- Houses a cryopump's drive and gas valve in helium, up to 25 bar. 300 a year.
- Datum: centre of the underside; z up, x to the motor.
- Cylinder flange below: 127 mm, recess 82.1 × 3.3 mm. M5 on 114 mm: from above (30 mm overall) at 75°, 105°, 180°, 255°, 285°; from below at 0°. Gas port 6 mm at x −33.
- 10 mm rod on z: two 12 × 10 mm bushes, an 18 × 5 mm seal below, a cap M36 × 1.5 above.
- Crank axis: along x, z 62. The yoke sweeps an 80 mm circle.
- Motor plate at x 41: 108 mm high, spigot 81.95 mm, M6 at y ±42, z 62 ± 46.5.
- Valve bearing 55 × 10 mm from x −10, thrust 1.1 kN towards the motor. Behind it a stator with O-rings for 55 and 56 mm bores, either side of the gas port.
- Valve cover at x −45: spigot 55.9 mm, M5 at ±27.5 mm.

Rod, crank and valve meet here, so their bores belong in one block. I use 6061-T6 round bar of 127 mm, the flange's own size. Foot, cap thread and rod bore are turned together; milling does the rest. One 12 mm reamed bore takes both bushes, which keeps them in line.

The 82 mm crank chamber leaves 4.8 mm of wall at its thinnest, round the O-ring step at the motor face: 2.5 × 43.7 / 4.8 = 23 MPa. A 2.5 mm shoulder takes the valve's thrust at under 3 MPa of shear.

The valve bore steps from 55 to 56 mm, so the front O-ring slides past the gas port without being cut. Lead-in cones help both rings.

The sides are 100 mm wide up to z 45, then 104 mm: a foot screw can stand upright above the 14.5 mm foot. On the motor side the foot is only 7.5 mm thick, which clears the plate by 0.5 mm. A 3 mm hole vents the space under the cap.

The part in build123d (millimetres):

```python
"""Crankcase."""

from math import cos, radians, sin, tan
from build123d import *

def polar(r, *angles):
    return [(r * cos(radians(a)), r * sin(radians(a))) for a in angles]


def corners(x, y):
    return [(x, y), (-x, y), (-x, -y), (x, -y)]


PITCH = {3: 0.5, 4: 0.7, 5: 0.8, 6: 1, 8: 1.25}
TAP_DEPTH = {3: 5, 4: 10.2, 5: 14, 6: 17, 8: 8}
CLEAR = {4: 4.5, 5: 5.5, 6: 6.6, 8: 9}
SEAT_DEPTH = 1.5
SEAT_WIDTH = 2.7
SPIGOT = 3
EDGE = 0.4
HEAD_D = 127
HEAD_PCD = 114
FOOT_SCREWS, UNDER_SCREW = polar(HEAD_PCD / 2, 75, 105, 180, 255, 285), polar(HEAD_PCD / 2, 0)
MOUTH_1 = 82
GAS_D = 6
FOOT_T, CASE_H, CASE_W, CASE_BACK, CASE_FRONT, CASE_BEVEL = 14.5, 116, 104, -45, 41, 8
WAIST_W, WAIST_H, LEDGE, AXIS_H = 100, 45, 7.5, 62
CAVITY_D, CAVITY_FLOOR, SHOULDER_D, BEARING_X, GAS_X = 82, -7.5, 51, -10, -33
VALVE_BORE, VALVE_STEP, VALVE_MOUTH = 56, -29.5, 57  # stepped, so that the front O-ring clears the gas port
BEARING_D = 55
PUSH_FIT = 0.02
BUSH_D = 12
GLAND_D, GLAND_TOP, GLAND_CLIP, CLIP_GROOVE, CLIP_SLOT = 18, 6.8, -1.2, 19, 1.1  # DIN 472 groove
DOME_THREAD = 36
DOME_SPIGOT = 12
DOME_ROOM = 14
DOME_VENT, DOME_VENT_D = [(12, 0)], 3
COVER_SCREWS = corners(27.5, 27.5)
PLATE_SCREWS = corners(42, 46.5)
CENTRE = [(0, 0)]


def disc(d, z0, z1, at=CENTRE, mode=Mode.ADD):
    with Locations(*[(x, y, (z0 + z1) / 2) for x, y in at]):
        Cylinder(d / 2, abs(z1 - z0), mode=mode)


def bore(d, z0, z1, at=CENTRE):
    disc(d, z0, z1, at, Mode.SUBTRACT)


def tapped(size, mouth, end, at=CENTRE):
    """A blind thread, drilled two pitches deeper."""
    bore(size, mouth, end, at)
    bore(size - PITCH[size], mouth, end + (2 if end > mouth else -2) * PITCH[size], at)


def ring_seat(d, face, way=-1, at=CENTRE):
    """The step for an O-ring round a spigot of diameter d."""
    bore(d + 2 * SEAT_WIDTH, face, face + way * SEAT_DEPTH, at)


def lead_in(d, mouth, z, angle=20):
    """The cone that leads a seal down from z into a bore of diameter d."""
    with Locations((0, 0, z)):
        Cone(d / 2, mouth / 2, (mouth - d) / 2 / tan(radians(angle)), align=(Align.CENTER, Align.CENTER, Align.MAX), mode=Mode.SUBTRACT)


def rim(d, *heights):
    return [e for e in edges().filter_by(GeomType.CIRCLE)
            if abs(2 * e.radius - d) < 0.001 and any((e.arc_center - Vector(0, 0, z)).length < 0.001 for z in heights)]


def across(way=1):
    """Lays z along x, with y up."""
    return Plane((0, 0, 0), x_dir=(0, way, 0), z_dir=(way, 0, 0)).location


def crankcase_turning():
    with BuildPart() as case:
        disc(HEAD_D, 0, CASE_H)
        chamfer(rim(HEAD_D, 0, CASE_H), EDGE)
        disc(MOUTH_1, -SPIGOT, 0)
        disc(DOME_THREAD, CASE_H, CASE_H + DOME_SPIGOT)
        chamfer(rim(DOME_THREAD, CASE_H + DOME_SPIGOT), 1)
        bore(GLAND_D, -SPIGOT, GLAND_TOP)
        bore(CLIP_GROOVE, GLAND_CLIP, GLAND_CLIP + CLIP_SLOT)
        bore(BUSH_D, 0, CASE_H)  # one reamed bore takes both bushes
        bore(DOME_ROOM, CASE_H, CASE_H + DOME_SPIGOT)
    return case.part


back, front = Pos(0, 0, AXIS_H) * across(-1), Pos(0, 0, AXIS_H) * across()
with BuildPart() as case:
    add(crankcase_turning())
    with BuildSketch(Plane.YZ):
        Polygon((WAIST_W / 2, FOOT_T), (HEAD_D, FOOT_T), (HEAD_D, CASE_H), (CASE_W / 2 - CASE_BEVEL, CASE_H),
                (CASE_W / 2, CASE_H - CASE_BEVEL), (CASE_W / 2, WAIST_H), (WAIST_W / 2, WAIST_H), align=None)
        mirror(about=Plane.YZ)
    extrude(amount=HEAD_D, both=True, mode=Mode.SUBTRACT)
    with Locations((CASE_FRONT, 0, LEDGE), Location((CASE_BACK, 0, FOOT_T), (0, 0, 180))):
        Box(HEAD_D, HEAD_D, CASE_H, align=(Align.MIN, Align.CENTER, Align.MIN), mode=Mode.SUBTRACT)
    bore(CLEAR[5], 0, FOOT_T, FOOT_SCREWS)
    bore(5, 0, LEDGE, UNDER_SCREW)
    bore(GAS_D, -SPIGOT, AXIS_H, [(GAS_X, 0)])
    bore(DOME_VENT_D, AXIS_H, CASE_H + DOME_SPIGOT, DOME_VENT)
    with Locations(front):
        bore(CAVITY_D, CAVITY_FLOOR, CASE_FRONT)
        ring_seat(CAVITY_D, CASE_FRONT)
        tapped(6, CASE_FRONT, CASE_FRONT - TAP_DEPTH[6], PLATE_SCREWS)
    with Locations(back):
        bore(SHOULDER_D, 0, -CASE_BACK)
        bore(BEARING_D + PUSH_FIT, -BEARING_X, -CASE_BACK)
        bore(VALVE_BORE, -VALVE_STEP, -CASE_BACK)
        ring_seat(VALVE_MOUTH, -CASE_BACK)
        lead_in(BEARING_D + PUSH_FIT, VALVE_BORE, -VALVE_STEP, 30)
        lead_in(VALVE_BORE, VALVE_MOUTH, -CASE_BACK - SEAT_DEPTH, 30)
        tapped(5, -CASE_BACK, -CASE_BACK - TAP_DEPTH[5], COVER_SCREWS)

result = case.part
```
